The fan lifts paper scraps and foam beads from the floor through a round hole into a box above. It is the whole suction system of a small toy sweeper, and scraps pass between its blades.

Heights run from the top face of the box floor, which has a 60 mm hole on the fan's axis. A motor hangs above with its shaft down: plain, 2 mm in diameter, ending at 6.0. The motor's boss, 6.1 mm across, ends at 13.4. Nothing may touch the boss or reach below the floor's top face. The nearest box wall is 34.5 mm from the axis.

Seen from above, the shaft turns clockwise at 8,400 rpm with 0.7 mN m, and gives 3.6 mN m when stalled. The motor has plain bushes, so keep the fan light. Build 20,000 a year.

Light, tough blades that survive a jam point to polypropylene, moulded in one piece.

Four blades reach 58 mm across, nearly the width of the hole. Each is 1 mm thick along the axis, which leaves 0.93 mm square to its face at the hub, and rises anticlockwise, so that clockwise rotation drives air up. The pitch falls from about 22° at the hub to 12° at the tip, where the blade moves faster. Outside the hub a blade covers about 70° of its quarter turn. The blades never overlap, so they let a plain two-part mould open along the axis, and so does the hub. The gaps also let scraps through.

The hub is 16.5 mm across, with a smooth dome facing down into the stream. It is hollow, for low mass and even cooling, with a wall that thins from 1.2 mm at the dome's rim to 0.86 mm at the open top. Its outside narrows upward by 2°, to leave the upper mould half. Under the blades the lower half shapes it, and there the same slope would hook the mould by up to 0.12 mm. So under each blade the skin widens upward by 1° instead, from 0.02 mm outside the rim up to the blade.

Inside stands a 4.6 mm boss with a 1.95 mm bore, pressed on the shaft. With the dome's tip 1.5 mm above the floor, the boss ends at 12.5 and clears the motor by 0.9 mm. The shaft enters it by 6.5 mm. If the boss were solid from the bore down to the dome's tip, this lump, 4 mm deep, would cool last and could leave a sink mark in the dome. So a narrower hole, 1.2 mm across, carries the bore on by 2.8 mm. It leaves a 1.2 mm skin at the tip and at most 1.7 mm of wall round it. Its step also stops the shaft if the fan is pushed up, 0.4 mm before the boss meets the motor.

The model, in CadQuery:

```python
"""Fan. z points up from the dome's rim, which lies 4.5 mm above the top face of the box floor."""

import math
import cadquery as cq

SHAFT_D = 2
PRESS_GRIP = 0.05
PRESS_BORE = SHAFT_D - PRESS_GRIP
LEAD_IN = 0.3
DRAFT = 1
SLOPE = math.tan(math.radians(DRAFT))
FAN_HUB_D, FAN_HUB_H, FAN_DOME_H, FAN_WALL = 16.5, 6.5, 3, 1.2
FAN_BOSS_D, FAN_BOSS_H, FAN_BORE_L = 4.6, 8, 7
FAN_CORE_D = 1.2  # a narrower hole carries the bore on, so that the boss has no solid foot
FAN_SKIN_STEP = 0.02  # under the blades the hub's skin starts this far outside the rim
BLADES, BLADE_T, BLADE_Z = 4, 1, 2.7
BLADE_EDGE = [(5, -4.5), (10, -8.5), (16, -12), (22, -14), (25.5, -13.5), (27.5, -9), (28, -2), (26.5, 5.5), (24, 11), (21, 12), (14, 8), (6, 3)]
BLADE_PITCHES = [(3, 24), (31, 11)]  # radius, blade angle


def boss(d, root, tip):
    """A round boss along z, d across at its root, with draft toward its tip."""
    height = abs(tip - root)
    return (
        cq.Workplane("XZ")
        .polyline([(0, root), (d / 2, root), (d / 2 - height * SLOPE, tip), (0, tip)])
        .close()
        .revolve(360, (0, 0, 0), (0, 1, 0))
    )


def bore(d, mouth, end):
    """A shaft's hole along z, with a lead-in at its mouth."""
    way = math.copysign(LEAD_IN, end - mouth)
    return (
        cq.Workplane("XZ")
        .polyline([(0, mouth), (d / 2 + LEAD_IN / 2, mouth), (d / 2, mouth + way), (d / 2, end), (0, end)])
        .close()
        .revolve(360, (0, 0, 0), (0, 1, 0))
    )


def fan_hub(inset):
    """The domed hub, or the room in it that lies inset under its skin."""
    r = FAN_HUB_D / 2 - inset
    dome = FAN_DOME_H - inset
    lean = FAN_HUB_H * SLOPE * (1 if inset else -2)
    return (
        cq.Workplane("XZ")
        .moveTo(0, -dome)
        .ellipseArc(r, dome, 270, 360)
        .lineTo(r + lean, FAN_HUB_H)
        .lineTo(0, FAN_HUB_H)
        .close()
        .revolve(360, (0, 0, 0), (0, 1, 0))
    )


def blade_sheet(under, over):
    """The twisted sheet that a blade along +x is cut from: so far under and over its middle surface."""
    sections = []
    for x, angle in BLADE_PITCHES:
        rise = FAN_HUB_D * math.tan(math.radians(angle))
        low, high = BLADE_Z - rise, BLADE_Z + rise
        corners = [(-FAN_HUB_D, low - under), (FAN_HUB_D, high - under), (FAN_HUB_D, high + over), (-FAN_HUB_D, low + over)]
        sections.append(cq.Wire.makePolygon([cq.Vector(x, y, z) for y, z in corners], close=True))
    return cq.Workplane(obj=cq.Solid.makeLoft(sections, True))


# under the blade the hub's skin widens upward, to leave the lower mould half
skin = cq.Workplane(
    obj=cq.Solid.makeCone(FAN_HUB_D / 2 + FAN_SKIN_STEP, FAN_HUB_D / 2 + FAN_SKIN_STEP + FAN_HUB_H * SLOPE, FAN_HUB_H)
)
blade_and_skin = blade_sheet(FAN_HUB_H, 0).intersect(skin).union(blade_sheet(BLADE_T / 2, BLADE_T / 2))
blade = (
    cq.Workplane("XY")
    .spline(BLADE_EDGE)
    .close()
    .extrude(FAN_HUB_D, both=True)
    .intersect(blade_and_skin)
)

fan = fan_hub(0)
for i in range(BLADES):
    fan = fan.union(blade.rotate((0, 0, 0), (0, 0, 1), i * 360 / BLADES))
fan = (
    fan.cut(fan_hub(FAN_WALL))
    .union(boss(FAN_BOSS_D, FAN_WALL / 2 - FAN_DOME_H, FAN_BOSS_H))
    .cut(bore(PRESS_BORE, FAN_BOSS_H, FAN_BOSS_H - FAN_BORE_L))
    .cut(bore(FAN_CORE_D, FAN_BOSS_H, FAN_WALL - FAN_DOME_H))
)

result = fan
```
